- Covers the drive and cables in each of three equal corners of a machine hull; comes off for service.
- Datum: machine centre, u outward along the corner's axis, v across.
- Rests on level hull flanges, which run at 30° to the axis on both sides. M8 nuts at u 304, v ±201 and u 374, v ±160.
- Carries a status lamp, 46 x 194 mm and about 0.2 kg, centred at u 360 and lying across. Two M5 studs at v ±82. Its 11.4 mm cable gland is at v 58 or v −58, depending on the side where that corner's cables run.
- Three 13 mm caps of the inverter stand at u 440, v 0 and ±22, 4 mm below the flanges' level. They must be reached with the lid on.
- A centre cover ends at u 260 beside the flanges and at u 188 on the axis; a sloping plate begins at u 489.
- At each side a steel wing runs from u 493, v ±89 to u 452, v ±148, with its top 2 mm below the flanges' level.
- Indoors, dry. 300 a year.

The lid carries a light lamp and covers the outer part of a flat opening, so a flat laser-cut sheet is enough: 3.42 mm S235, powder coated. It has no bends and needs no drilling.

Its outline follows the two hull flanges and spreads into an ear at each side, which brings metal under all four M8 screws. It ends at u 487 in front of the sloping plate, and its ears stay outside u 278, clear of the centre cover. Its inner edge is at u 312. From there to the centre cover, 124 mm on the axis, the opening stays uncovered over the inverter's closed case and beside it, where cables lie. So the lid as drawn misses the need to cover the drive and cables. Its inner edge must move to u 191, with its corners at v ±65 (`LID_BACK` = (191, 65)), which leaves 3 mm to the centre cover on the axis. The added part needs slots 8 mm wide at a pitch of 16 mm, because cooling fins of the inverter lie under it.

A window of 38 x 100 mm at u 429 lies over the three inverter caps, so they can be opened without lifting the lid. There are gland holes on both sides of the axis though each lamp uses one. That makes one lid fit all three corners, and the lamp, 97 mm to each side, covers the spare hole.

The model, in CadQuery:

```python
"""Corner lid. The origin is on its underside at u 360, below the lamp's centre; x runs along u, y along v and z up."""

from math import cos, radians, sin
import cadquery as cq

LEG_TO_SIDE = 60
SHEET = 3.42
CHEEK_T = 6.35
CLEAR = {4: 4.5, 5: 5.5, 6: 6.6, 8: 9, 10: 11, 12: 13, 24: 25}
GEAR_HALF = 82.5
CHEEK_V = GEAR_HALF + CHEEK_T
CHEEK_CORNER_U = 493
WING_ANGLE = 35
PANEL_N = 351
PANEL_FLANGE = 48
RIM_N = 326
LID_SCREW_WS = (163, 244)
LID_FRONT, LID_BACK, LID_EAR_W, LID_WINDOW = (487, 88), (312, 160), 147, (429, 38, 100, 6)
LAMP_U = 360
LAMP_SCREW_V = 82
LAMP_LEAD_V = 58
LAMP_GLAND = 12


def to_leg(n, w):
    """(u, v) of a point that lies n from the machine's centre, square to a side of the hull, and w along that side from its middle."""
    a = radians(LEG_TO_SIDE)
    return n * cos(a) + w * sin(a), n * sin(a) - w * cos(a)


to_side = to_leg  # the mapping is a reflection, and so its own inverse


def wing(along, out=0):
    """(u, v) on the outer face of the steel wing beside the lid's front corner."""
    a = radians(WING_ANGLE)
    return CHEEK_CORNER_U - along * sin(a) + out * cos(a), CHEEK_V + along * cos(a) + out * sin(a)


PANEL_WING_ANGLE = LEG_TO_SIDE - WING_ANGLE
PANEL_CORNER_S = (PANEL_N - to_side(*wing(0, -CHEEK_T))[0]) / sin(radians(PANEL_WING_ANGLE))
PANEL_HALF = to_side(*wing(PANEL_CORNER_S, -CHEEK_T))[1]


def both(points):
    """The points and their mirror images across the x axis, in order round an outline."""
    return [*points, *((p[0], -p[1], *p[2:]) for p in reversed(points) if p[1])]


edge = PANEL_N - 1
corners = both([
    (*LID_FRONT, 6),
    (*to_leg(edge, PANEL_HALF), 6),
    (*to_leg(edge, LID_EAR_W), 6),
    (*to_leg(PANEL_N - PANEL_FLANGE, LID_EAR_W), 6),
    (*LID_BACK, 10),
])

lid = (
    cq.Workplane("XY", origin=(-LAMP_U, 0, 0))
    .polyline([(u, v) for u, v, r in corners])
    .close()
    .extrude(SHEET)
)
for u, v, r in corners:
    lid = lid.edges(cq.selectors.NearestToPointSelector((u - LAMP_U, v, SHEET / 2))).fillet(r)

window_u, window_length, window_width, window_r = LID_WINDOW
window = (
    cq.Workplane("XY", origin=(window_u - LAMP_U, 0, 0))
    .rect(window_length, window_width)
    .extrude(SHEET)
    .edges("|Z")
    .fillet(window_r)
)

result = (
    lid.pushPoints(both([to_leg(RIM_N, w) for w in LID_SCREW_WS]))
    .circle(CLEAR[8] / 2)
    .cutThruAll()
    .cut(window)
    .pushPoints(both([(LAMP_U, LAMP_SCREW_V)]))
    .circle(CLEAR[5] / 2)
    .cutThruAll()
    .pushPoints(both([(LAMP_U, LAMP_LEAD_V)]))
    .circle(LAMP_GLAND / 2)
    .cutThruAll()
)
```
